Job: hold a 9 kg battery down on its tray in a delivery robot, also when the tray is lowered out for service.

Datum is the tray's top face, at the battery's middle. The battery is 300 mm long, 158 wide and 115 high. Two foam pads, 36 x 50 mm, sit on it 128 mm either side of the middle and should be squeezed from 6 mm to 4. Plugs stand on the battery's top from 50 mm off its long centre line outwards. The tray has four M4 studs at 326 x 36 mm.

Battery, tray and whatever holds them pass down together through an opening; beyond the battery's ends it is 348 mm long and 60 wide. Allow for a jolt of three times the battery's weight, 270 N upwards. 150 a year.

A folded hat-shaped strip does this in one piece, with no tool to pay for. Inside, it is 301 mm wide, which leaves 0.5 mm at each end of the battery, and 119 mm high, so the pads squeeze to 4.

I make it 56 mm wide. That spans the studs' 36 mm pitch, stays clear of the plugs and passes the 60 mm opening. Over its ears it is 344 mm long.

The pads press close to the uprights, so 2 mm sheet is enough. Each gets 135 N, about 23.5 mm from the upright's middle, which gives 3.2 N m on a section of 56 x 2² / 6 = 37 mm³, or 85 MPa. The same force in the middle of the span would bend it much harder.

DC01 folds well at an inside radius of 2 mm. Zinc plating protects it near the floor.

The model, in build123d:

```python
"""Battery strap."""

from build123d import *

BATTERY_SIZE = (300, 158, 115)
BRACKET_T = 2
EAR_X = 172
EAR_HOLES = (326, 36)
STRAP_W = 56
PAD_ROOM = 4
Z = Vector(0, 0, 1)
SIDES = (-1, 1)  # signs for the two sides of the middle, along and across


def corners(wide, long):
    return [(i * wide / 2, j * long / 2) for i in SIDES for j in SIDES]


def section(points, thick, radii=None):
    """The section of a folded sheet: one face runs through points, and the metal lies to its left. radii: inside, one for each bend."""
    points = [Vector(p) for p in points]
    lefts = [Z.cross(b - a).normalized() for a, b in zip(points, points[1:])]
    shifts = [lefts[0], *((a + b) / (1 + a.dot(b)) for a, b in zip(lefts, lefts[1:])), lefts[-1]]
    others = [p + s * thick for p, s in zip(points, shifts)]
    with BuildSketch() as sheet:
        Polygon(*points, *others[::-1], align=None)
        for k, radius in enumerate(radii or [thick] * (len(points) - 2), 1):
            outer, inner = (points[k], others[k]) if lefts[k - 1].cross(lefts[k]).Z > 0 else (others[k], points[k])
            fillet(sheet.vertices().sort_by_distance(outer)[0], radius + thick)
            fillet(sheet.vertices().sort_by_distance(inner)[0], radius)
    return sheet.sketch


def hat(half, height, foot, thick):
    """A hat section that stands on y = 0."""
    return section([(-foot, 0), (thick - half, 0), (thick - half, height - thick), (half - thick, height - thick), (half - thick, 0), (foot, 0)], thick)


def holes(places, diameter, depth):
    """Round holes in the piece being built, depth to each side of each place."""
    with Locations(*places):
        Cylinder(diameter / 2, 2 * depth, mode=Mode.SUBTRACT)


with BuildPart() as strap:
    extrude(Plane.XZ * hat(BATTERY_SIZE[0] / 2 + 0.5 + BRACKET_T, BATTERY_SIZE[2] + PAD_ROOM + BRACKET_T, EAR_X, BRACKET_T), STRAP_W / 2, both=True)
    holes([Pos(p) for p in corners(*EAR_HOLES)], 5, 2 * BRACKET_T)

result = strap.part
```
